At the outer end of an idler axle on a tracked farm carrier, this part passes the clamping force of the axle nut to the bearing and gives the outer shaft seal a surface to run on. Taking the outer face of the 6205 bearing's inner ring (25 mm bore) as zero, the seal (35 x 52 x 7) sits from 1 to 8 mm, with its lips at 3 and 7.3 mm. The axle has an M16 x 1.5 thread that ends at 28 mm. Its self-locking nut is 24 mm across flats and 19.6 mm high, and must be fully on the thread. The seal turns round the part at about 110 rpm, in mud and water. 720 pieces a year.

The seal wants a 35 mm land under both lips, and the nut wants to sit close to the bearing. A solid 9 mm washer would put the nut's end at 9 + 19.6 = 28.6 mm, past the thread. So I make a cup: 9 mm long outside, with a 4 mm floor and a pocket of 30 mm that takes the nut's 27.7 mm corners. The nut then ends at 23.6 mm.

The inner face is only 32 mm across, so that it bears on the inner ring and stays off the bearing's seal. From there a 1.5 mm taper leads up to 35 mm, and the seal's lips slide on without being cut.

C45 turns and grinds to a good finish. At 0.2 m/s I leave the land unhardened; mud will wear it in time, and the cup is then replaced. The cup is turned and parted off from bar, with 0.2 mm left on the land's diameter, then zinc plated against rust. Last, the land is plunge ground to 35 mm h11 and Ra 0.2 to 0.8 µm, and stays bare: the fine spiral that turning leaves would pump water or grease past the lips, and soft zinc would wear off under them. It is greased when the cup is fitted. The bore is 16.1 mm, to slip over the thread.

The model, in CadQuery:

```python
"""Seal cup. The washer under a drum's nut; the outer seal runs on it."""

import cadquery as cq

DRUM_SEAL = (35, 52)
LAND_LEAD = 1.5
ABUTMENT_D = 32
AXLE_THREAD = 16
CUP_L, CUP_FLOOR, CUP_BORE = 9, 4, 30

SEAL_CUP = [
    (AXLE_THREAD + 0.1, 0),
    (ABUTMENT_D, 0),
    (DRUM_SEAL[0], LAND_LEAD),
    (DRUM_SEAL[0], CUP_L),
    (CUP_BORE, CUP_L),
    (CUP_BORE, CUP_FLOOR),
    (AXLE_THREAD + 0.1, CUP_FLOOR),
]

cup = (
    cq.Workplane("XZ")
    .polyline([(d / 2, z) for d, z in SEAL_CUP])
    .close()
    .revolve(360, (0, 0, 0), (0, 1, 0))
    .faces(">Z")
    .edges("%CIRCLE")
    .chamfer(0.5)
)

result = cup
```
